- Task: keep a loose side plate on the two closing pins of a small drive chain. The chain's pull does not pass through this part.
- The pins stand 9.48 mm apart and are 3.58 mm in diameter. Each has a groove 3.0 mm in diameter that leaves 0.65 mm free above the plate's face, with a head beyond it.
- In line with them, the next pin of the chain stands about 9.5 mm further on. It is 3.75 mm across and rises through the same layer.
- The plate below is 7.5 mm high; stay within that, clear of guards.
- Owners fit and remove it with fingers or pliers, many times over, outdoors.
- It must not shake loose.
- 200,000 a year, at low cost.

A flat clip that slides into both grooves needs no special tool and no second piece. It is blanked in one stroke from hardened spring strip 0.6 mm thick, which fits the 0.65 mm of groove, then tumbled and blackened.

A 4.0 mm window drops over the first pin's head. The clip then slides 4 mm, and a 3.1 mm slot runs along that pin's groove. A travel of half the pin spacing, 4.74 mm, would put the closed end against the chain's next pin before the push; 4 mm clears it by about 0.3.

At the open end a 30 degree lead-in on each leg guides the second groove into a 2.3 mm throat. Each leg spreads 0.35 mm and shuts behind the pin. The seat is 2.8 mm on a 3.0 mm groove, so the legs keep gripping.

The clip is 6.6 mm wide, which leaves 1.3 mm of leg beside the window. Corners in the cut-outs are rounded to 0.3 mm.

The part in FreeCAD (millimetres):

```python
"""Spring clip. Closed at -x; pushed toward +x, its legs spread over the second pin and shut behind it."""

from math import radians, tan
import FreeCAD as App
import Part
from FreeCAD import Vector

PITCH = 9.525
BUSH_D = 5.08
BUSH_WALL = 0.7  # of the chain's bushes, which turn on the pins
BORE = BUSH_D - 2 * BUSH_WALL
PIN_D = 3.58
CLOSURE = 0.04  # by which the fit narrows the ends of the bush's bore
PIN_PLAY = BORE - CLOSURE - PIN_D
OVERLENGTH = 0.015  # in two pitches: the taut chain is 0.08 % over, in the middle of ISO 606's 0 to +0.15 %
PIN_PITCH = PITCH - PIN_PLAY + OVERLENGTH
CLIP_T, CLIP_W, CLIP_R = 0.6, 6.6, 0.3  # thickness, width, corners
SLOT_W, SEAT_D = 3.1, 2.8  # the slot slides on the first groove, the seat grips the second
THROAT, THROAT_END, MOUTH_ANGLE = 2.3, 1.2, 30  # the legs' gap, its end past the pin, its lead-in
WINDOW_D, CLIP_TRAVEL = 4.0, 4.0  # the window takes the first pin's head, one push from that pin's final place in the slot


def slot(x1, x2, width):
    """Round-ended prism of the clip's thickness, its ends centred on x1 and x2."""
    r = width / 2
    outline = [
        Part.LineSegment(Vector(x1, -r, 0), Vector(x2, -r, 0)),
        Part.Arc(Vector(x2, -r, 0), Vector(x2 + r, 0, 0), Vector(x2, r, 0)),
        Part.LineSegment(Vector(x2, r, 0), Vector(x1, r, 0)),
        Part.Arc(Vector(x1, r, 0), Vector(x1 - r, 0, 0), Vector(x1, -r, 0)),
    ]
    wire = Part.Wire([curve.toShape() for curve in outline])
    return Part.Face(wire).extrude(Vector(0, 0, CLIP_T))


mouth_x = PIN_PITCH / 2 + THROAT_END
mouth_y = THROAT / 2 + CLIP_W / 2 * tan(radians(MOUTH_ANGLE))

clip = slot(-PIN_PITCH / 2, PIN_PITCH / 2, CLIP_W)
clip = clip.cut(slot(-PIN_PITCH / 2, -PIN_PITCH / 2 + CLIP_TRAVEL, SLOT_W))
clip = clip.cut(Part.makeCylinder(WINDOW_D / 2, CLIP_T, Vector(-PIN_PITCH / 2 + CLIP_TRAVEL, 0, 0)))
clip = clip.cut(Part.makeCylinder(SEAT_D / 2, CLIP_T, Vector(PIN_PITCH / 2, 0, 0)))
clip = clip.cut(Part.makeBox(PIN_PITCH, THROAT, CLIP_T, Vector(0, -THROAT / 2, 0)))
mouth = Part.makePolygon([
    Vector(mouth_x, -THROAT / 2, 0),
    Vector(mouth_x + CLIP_W / 2, -mouth_y, 0),
    Vector(mouth_x + CLIP_W / 2, mouth_y, 0),
    Vector(mouth_x, THROAT / 2, 0),
    Vector(mouth_x, -THROAT / 2, 0),
])
clip = clip.cut(Part.Face(mouth).extrude(Vector(0, 0, CLIP_T))).removeSplitter()

corners = [
    e for e in clip.Edges
    if e.BoundBox.ZLength > CLIP_T / 2
    and e.CenterOfMass.x > -PIN_PITCH / 2 + 1
    and abs(e.CenterOfMass.y) < CLIP_W / 2 - 0.1
]
clip = clip.makeFillet(CLIP_R, corners)

result = clip
Part.show(result)
```
